- One of six fingers in a ring that grip an HSK-E32 tool holder from inside and swing inward to let it go.
- Datum: the spindle's front face, z = 0, counted inward.
- Holder: 30° shoulder, 19 mm across at z 8.92, behind a 17 mm mouth.
- Shaft: groove 21.6 mm across, z 26 to 30.1, behind a 19.2 mm bore. From z 19.5 to 23 the bore is 20.6 mm across, as room for the rubber ring.
- Cone: 18° wedge, 14.56 mm across at z 5 and narrowing inward to z 6.8, then a 35° ramp down to a 10.6 mm neck, which begins at z 8.8. It moves 3.5 mm forward to release.
- A rib 1.4 mm wide and 1.2 mm high stands on the groove's rear wall behind each finger's middle.
- A rubber ring of 1.5 mm cord round all six at z 21.5 draws them in.
- Pull: up to 1.6 kN each, at every tool change, greased, with some cutting fluid.
- 1,800 a year.

Six fingers must share the load evenly, so they are turned as one ring and then wire-cut apart. H13 keeps its hardness while the titanium nitride coat goes on, and the coat lowers wear on wedge and hook.

The heel, 21.4 mm across, has 0.1 mm play in the groove, and its back slopes 5° so that the finger can rock. Swinging in 4.9° brings the hooks to about 16.7 mm across, inside the 17 mm mouth. The tips move in 1.9 mm and close the gaps by as much; the 2.2 mm slits leave room for that.

The waist behind the hook is 1.5 mm thick. Its 8.3 mm² carries 1,600 N at 190 MPa, and bending adds to it, so hook and heel roots have 0.5 mm radii.

A 1.5 mm notch in the heel fits over the rib and keeps the spacing. A shallow round groove holds the rubber ring.

The part in CadQuery (millimetres):

```python
"""Gripper finger."""

import cadquery as cq
from math import cos, inf, radians, sin, tan

EDGE = 0.4  # chamfer on turned edges


class Step:
    """One length of a turned face, up to z = to: plain, or tapering to d2."""

    def __init__(self, d, to, edges=(EDGE, EDGE), d2=0):
        self.d, self.to, self.edges, self.d2 = d, to, edges, d2


class Groove:
    def __init__(self, z, width, d):
        self.z = z  # its middle
        self.width = width
        self.d = d  # its floor


class Turned:
    def __init__(self, start, outside, inside):
        self.start, self.outside, self.inside = start, outside, inside


def ring(radius, *angles):
    return [(radius * cos(radians(a)), radius * sin(radians(a))) for a in angles]


X_SHAFT = -8.5
X_CONE = -13.5
CONE_D = 15.4
CONE_NECK = 10.6
WEDGE = 18
WEDGE_FROM = 8.7


def wedge_d(z):
    return CONE_D - 2 * (z - WEDGE_FROM) * tan(radians(WEDGE))


CLAMP_D, CLAMP_Z, HOOK_ANGLE, HOOK_LEAD = 19, 8.92, 30, 0.35
FINGERS, FINGER_SLIT, FINGER_D, WAIST_D, STEM_D, ROOT_R = 6, 2.2, 19.4, 16.4, 18.2, 0.5
FINGER_TIP, PAD_FROM, PAD_TO, WAIST_END, STEM_Z = 4.2, 5, 5.8, 17, 19.5  # the pad lies on the cone's wedge
HEEL_D = 21.4
HEEL_Z = 26
HEEL_END = 30
HEEL_ROCK = 5
HEEL_END_D = HEEL_D - 2 * (HEEL_END - HEEL_Z) * tan(radians(HEEL_ROCK))
WAIST_Z = CLAMP_Z + (CLAMP_D - WAIST_D) / 2 * tan(radians(HOOK_ANGLE))
PAD_D, PAD_END_D, FINGER_BORE = wedge_d(PAD_FROM + X_SHAFT - X_CONE), wedge_d(PAD_TO + X_SHAFT - X_CONE), CONE_NECK + 0.3
GARTER = Groove(21.5, 3, 17.2)
FINGER = Turned(FINGER_TIP, [Step(FINGER_D, CLAMP_Z - HOOK_LEAD, (0.6, 0)), Step(FINGER_D, CLAMP_Z, d2=CLAMP_D), Step(CLAMP_D, WAIST_Z, d2=WAIST_D), Step(WAIST_D, WAIST_END),
                             Step(WAIST_D, STEM_Z, d2=STEM_D), Step(STEM_D, HEEL_Z), Step(HEEL_D, HEEL_END, (0.15, 0), d2=HEEL_END_D)],
                [Step(PAD_D + 2 * (PAD_FROM - FINGER_TIP), PAD_FROM, (0, 0), d2=PAD_D), Step(PAD_D, PAD_TO, d2=PAD_END_D), Step(PAD_END_D, HEEL_Z, d2=FINGER_BORE),
                 Step(FINGER_BORE, HEEL_END - (HEEL_END_D - FINGER_BORE) / 2 * tan(radians(HEEL_ROCK)), (0, 0))])
NOTCH_W = 1.5
NOTCH_FLOOR = 28.4


def outline(start, steps, side):
    """(radius, z) along a stepped outside (side 1) or bore (side -1), with its proud corners chamfered."""
    points = []
    for before, step, after in zip([None, *steps], steps, [*steps[1:], None]):
        z, r0, r1 = before.to if before else start, step.d / 2, (step.d2 or step.d) / 2
        slope = (r1 - r0) / (step.to - z)
        rise = side * (r0 - (before.d2 or before.d) / 2) if before else inf
        fall = side * (r1 - after.d / 2) if after else inf
        c0, c1 = (max(0, min(edge, height)) for edge, height in zip(step.edges, (rise, fall)))
        points += [(r0 - side * c0, z), (r0 + slope * c0, z + c0), (r1 - slope * c1, step.to - c1), (r1 - side * c1, step.to)]
    return list(dict.fromkeys((round(r, 4), round(z, 4)) for r, z in points))


def finger_sector():
    """What the slits leave of the ring for one finger."""
    apex = FINGER_SLIT / 2 / sin(radians(180 / FINGERS))
    return [(apex + u, v) for u, v in [(0, 0), *ring(FINGER_D, -180 / FINGERS, 180 / FINGERS)]]


points = outline(FINGER.start, FINGER.outside, 1) + outline(FINGER.start, FINGER.inside, -1)[::-1]
profile = (
    cq.Sketch()
    .polygon([*points, points[0]])
    .vertices(
        cq.selectors.NearestToPointSelector((WAIST_D / 2, WAIST_Z, 0))
        + cq.selectors.NearestToPointSelector((STEM_D / 2, HEEL_Z, 0))
    )
    .fillet(ROOT_R)
    .reset()
    .push([((GARTER.d + GARTER.width) / 2, GARTER.z)])
    .circle(GARTER.width / 2, mode="s")
    .reset()
)
sector = cq.Workplane("XY").polyline(finger_sector()).close().extrude(HEEL_END + 1)
notch = (
    cq.Workplane("XY", origin=(0, 0, NOTCH_FLOOR))
    .box(2 * HEEL_D, NOTCH_W, HEEL_END, centered=(True, True, False))
)
finger = (
    cq.Workplane("XZ")
    .placeSketch(profile)
    .revolve(360, (0, 0, 0), (0, 1, 0))
    .intersect(sector)
    .cut(notch)
)

result = finger
```
